This cover closes the front of a robot's body between skirt and chest. Datum: floor under the middle, y to the back.

Body surface at heights 392, 464, 536, 608, 680 and 750: y at the axis −195, −165, −145, −131, −123, −120; half width 179, 153, 134, 121, 114, 114; oval of exponent 2.4.

The skirt lies 0.8 to 3.8 mm proud of that surface. Its opening starts at z 393 and is ±74 wide at z 396 (a corner of its outline, rounded at 38 mm), ±89 at 540 and ±97 at 720. Above, the torso's seam runs through (±105, 640), (±100, 698) and (±60, 724), and the chest panel starts at z 737, ±56 wide. The panel's bevel, 10 mm wide and 1.8 mm deep, runs on into this cover.

Brackets with M4 clearance holes face it at (±40, −146, 426) and (±42, −98, 606), screwed from behind. A knee may push with 206 N. 800 a year.

The cover must lie flush with the torso above and pass behind the skirt below. So its outside is the body surface itself, and its edge runs past the skirt's opening, by about 6 mm at the foot and 7 mm or more up the sides to z 640: the joint shows no gap, and needs no exact fit. Along torso and chest panel its outline is set in by 0.5 mm, but the draft on its edge and on the panel's opens the seam toward the front: as drawn it is 0.4 to 1.1 mm wide at the torso and about 1.6 mm at the panel. Before the tool is cut, the top of its outline must rise by 1 mm, to z 737.5 on the plane y −60: with the draft the edge itself then lies near z 736.8, which brings the seam at the panel back to about 0.5 mm. The panel's bevel is cut into the cover's upper end.

Seen through the opening, a plain cover would lie 3.8 mm deep. A raised field fills that: it stands about 4.7 mm proud at the foot and dies away near z 530.

The double curve, the field and four blind fixings call for an injection moulding, here in painted PC-ABS, 3 mm thick, but less than 1.5 mm at the top edge, where the bevel is cut in. It draws straight forward, with 0.7° on its edges. Four hollow bosses reach back to the brackets and take M4 heat-set inserts, so no screw shows in front. A push of 206 N goes straight down the bosses into the brackets, about 52 N each if shared evenly.

CAD program (CadQuery, mm):

```python
"""Apron."""

import cadquery as cq
from math import acos, copysign, cos, hypot, pi, radians, sin, tan

WALL = 3
SEAM = 0.5
DRAFT = 1.2
BODY = [
    (290, 0, 242, -271, 265, 10, 2.60, 24),
    (302, 0, 234, -263, 256, 10, 2.60, 21),
    (322, 0, 219, -245, 238, 10, 2.55, 16),
    (356, 0, 197, -218, 207, 10, 2.50, 7),
    (392, 0, 179, -195, 182, 8, 2.47, 2),
    (464, 0, 153, -165, 148, 6, 2.45, 0),
    (536, 0, 134, -145, 125, 4, 2.42, 0),
    (608, 0, 121, -131, 108, 2, 2.42, 0),
    (680, 0, 114, -123, 99, 2, 2.42, 0),
    (750, 0, 114, -120, 100, 2, 2.38, 0),
    (850, 0.04, 125, -126, 109, 6, 2.28, 0),
    (950, 0.14, 139, -135, 120, 10, 2.20, 0),
    (1040, 0.24, 153, -143, 130, 12, 2.15, 0),
]
WAIST_Z = 660
APRON_PAD = [(0, 409), (61, 411, 27), (76, 560), (0, 560)]
CHEST = [(56, 737), (75, 740, 17), (84, 850, 600), (88.5, 1000)]  # x, z of its edge
CHEST_BEVEL = (10, 4.5, 1.8)
WAIST_SEAM = [(105, WAIST_Z - 20), (100, 698), (60, 724)]
HOLE_UP = 14
INSERT_BORE = 4.88
BRACKET_Z = (620, 850, 945)
BRACKET_FRONT = -98
PANEL_X = 42
SHELF_Z = 440
SHELF_APRON = (40, -146)
Y = cq.Vector(0, 1, 0)
Z = cq.Vector(0, 0, 1)


def both(half):
    """An outline from its +x half."""
    return [*half, *((-p[0], *p[1:]) for p in reversed(half) if p[0])]


def corners(points):
    """The corners of an outline with the ways to their neighbours, and their radii."""
    spots = [cq.Vector(p[0], p[1], 0) for p in points]
    for k, p in enumerate(points):
        back = (spots[k - 1] - spots[k]).normalized()
        on = (spots[(k + 1) % len(spots)] - spots[k]).normalized()
        if back.dot(on) > -0.999999:
            yield spots[k], back, on, p[2] if len(p) > 2 else 0


def grown(points, by, radii=True):
    """The outline moved outward."""
    hand = copysign(1, sum(a[0] * b[1] - a[1] * b[0] for a, b in zip(points, [*points[1:], points[0]])))
    out = []
    for at, back, on, r in corners(points):
        bulge = hand * on.cross(back).z
        moved = at - (back + on) * (by / bulge)
        out.append((moved.x, moved.y, r and max(r + radii * copysign(1, bulge) * by, 0.8)))
    return out


def rim(points):
    """A closed wire through (u, v) or (u, v, radius)."""
    turns, edges = [], []
    for at, back, on, r in corners(points):
        half = acos(back.dot(on)) / 2
        middle = at + (back + on).normalized() * (r / sin(half) - r)
        turns.append((at + back * (r / tan(half)), middle, at + on * (r / tan(half)), r))
    for (start, middle, end, r), following in zip(turns, [*turns[1:], turns[0]]):
        if r:
            edges.append(cq.Edge.makeThreePointArc(start, middle, end))
        if (following[0] - end).Length > 1e-6:
            edges.append(cq.Edge.makeLine(end, following[0]))
    return cq.Wire.assembleEdges(edges)


def tapered(front, points, low, high, angle=DRAFT):
    """A drafted prism: the outline holds that far in front, and shrinks toward the front."""
    sections = []
    for h in (low, high):
        plane = cq.Plane.named("XZ", origin=(0, -front - h, 0))
        outline = rim(grown(points, -h * tan(radians(angle)), False))
        sections.append(outline.moved(cq.Location(plane)))
    return cq.Solid.makeLoft(sections, True)


def girth(z, rise, half, front, rear, widest, full, flats, count=16):
    """A section round the body: a front and a rear curve, which lean in from the widest line by the draft."""
    edges = []
    for reach, way in ((front - widest, 1), (rear - widest, -1)):
        lean, points = tan(radians(DRAFT)) * abs(reach), []
        for k in range(count + 1):
            c, s = cos(pi * k / count), sin(pi * k / count) * (0 < k < count)
            r = (abs(c) ** full + s**full) ** (-1 / full)
            off = abs(90 - 180 * k / count)
            r *= 1 - (way > 0 and 9 < off < 63) * flats / 260 * sin(pi * ((off - 9) / 54 % 1) ** 0.75) ** 2
            y = widest + reach * r * s
            points.append(cq.Vector(way * r * c * (half - lean * r * s), y, z + rise * y))
        ways = [cq.Vector(-way * lean, end * reach, end * reach * rise) * (pi / count) for end in (1, -1)]
        edges.append(cq.Edge.makeSpline(points, tangents=ways, parameters=list(range(count + 1)), scale=False))
    return cq.Wire.assembleEdges(edges)


def row_at(rows, z):
    """The row at that height, on smooth curves through the given ones."""
    k = max(min(sum(r[0] <= z for r in rows) - 1, len(rows) - 2), 0)

    def rate(i):
        return [(b - a) / (rows[i + 1][0] - rows[i][0]) for a, b in zip(rows[i], rows[i + 1])]

    def slope(i):
        pairs = zip(rate(max(i - 1, 0)), rate(min(i, len(rows) - 2)))
        return [2 * p * q / (p + q) if p * q > 0 else 0 for p, q in pairs]

    h = rows[k + 1][0] - rows[k][0]
    t = (z - rows[k][0]) / h
    return [
        (1 + 2 * t) * (1 - t) ** 2 * a + t * (1 - t) ** 2 * h * p + t * t * (3 - 2 * t) * b + t * t * (t - 1) * h * q
        for a, b, p, q in zip(rows[k], rows[k + 1], slope(k), slope(k + 1))
    ]


def steps(low, high, count):
    return [low + (high - low) * k / (count - 1) for k in range(count)]


def body_row(z, inset):
    """The body's row, that far under its surface."""
    row, above = row_at(BODY, z), row_at(BODY, z + 1)
    half, front, rear = (inset * hypot(1, above[i] - row[i]) for i in (2, 3, 4))
    return (*row[:2], row[2] - half, row[3] + front, row[4] - rear, *row[5:])


def boss(at, way, length=60, bore=INSERT_BORE):
    """A cored boss: its end face lies at at, and it runs along way into the wall."""
    outer = 1.15 * bore + 3
    post = cq.Solid.makeCone(outer / 2, outer / 2 + length * tan(radians(0.6)), length, at, way)
    return post.cut(cq.Solid.makeCone(bore / 2, bore / 2 - length * tan(radians(0.55)), length, at, way))


def pair(x, y, z):
    return [cq.Vector(x, y, z), cq.Vector(-x, y, z)]


def skirt_body(inset):
    return cq.Solid.makeLoft([girth(*body_row(z, inset), count=28) for z in steps(BODY[0][0], 765, 16)])


def front_y(x, z):
    """Where the body's front lies."""
    y = BODY[-1][3]
    for _ in range(4):
        _, _, half, front, _, widest, full, _ = body_row(z - row_at(BODY, z)[1] * y, 0)
        y = widest + (front - widest) * (1 - (abs(x) / (half - (widest - y) * tan(radians(DRAFT)))) ** full) ** (1 / full)
    return y


def chest_bevel():
    """The wedge that bevels the body round the chest panel."""
    below, beside, deep = CHEST_BEVEL
    top = (CHEST[-1][0] + 0.2, 1026)
    outline = rim(both([(0, CHEST[0][1]), *CHEST[:-1], top]))
    edge = cq.Wire.assembleEdges(sorted(outline.Edges(), key=lambda e: e.Center().y)[:-1])
    sections = []
    for t in steps(0, 1, 51):
        at, way = edge.positionAt(t), edge.tangentAt(t)
        lip = at + way.cross(Z) * (beside + (below - beside) * abs(way.x))
        low, high = (cq.Vector(p.x, front_y(p.x, p.y) + under, p.y) for p, under in ((at, deep), (lip, 0)))
        low, high = low + (low - high) * 0.3, high + (high - low) * 0.3
        sections.append(cq.Wire.makePolygon([low, high, high - Y * 8, low - Y * 12], close=True))
    return cq.Solid.makeLoft(sections)


APRON_BOSSES = [*pair(*SHELF_APRON, SHELF_Z - HOLE_UP), *pair(PANEL_X, BRACKET_FRONT, BRACKET_Z[0] - HOLE_UP)]


def moved_in(line, by=SEAM):
    return [(p[0] - by, *p[1:]) for p in line]


def apron_pad(inset):
    """The raised field, which dies away toward the waist."""
    crown = cq.Solid.makeLoft([girth(*body_row(z, inset - 5 + (z - 400) / 26)) for z in steps(385, 575, 6)])
    return cq.Workplane(obj=crown).intersect(tapered(180, grown(both(APRON_PAD), -inset), -70, 30, 6))


lap = [(0, 385), (82, 388, 44), (97, 540, 400)]
edge = both([*lap, *moved_in(WAIST_SEAM), (CHEST[0][0] - SEAM, CHEST[0][1] - SEAM), (0, CHEST[0][1] - SEAM)])

# the skin that the cavity forms
skin = cq.Workplane(obj=skirt_body(0)).intersect(tapered(60, edge, -40, 200, 0.7)).union(apron_pad(0))

# the room inside and all behind the rim, formed by the core
core = cq.Workplane(obj=skirt_body(WALL)).union(apron_pad(WALL))
for p in APRON_BOSSES:
    core = core.cut(boss(p, Y * -1))  # stand in the hollow

apron = skin.cut(core).cut(chest_bevel())

result = apron
```
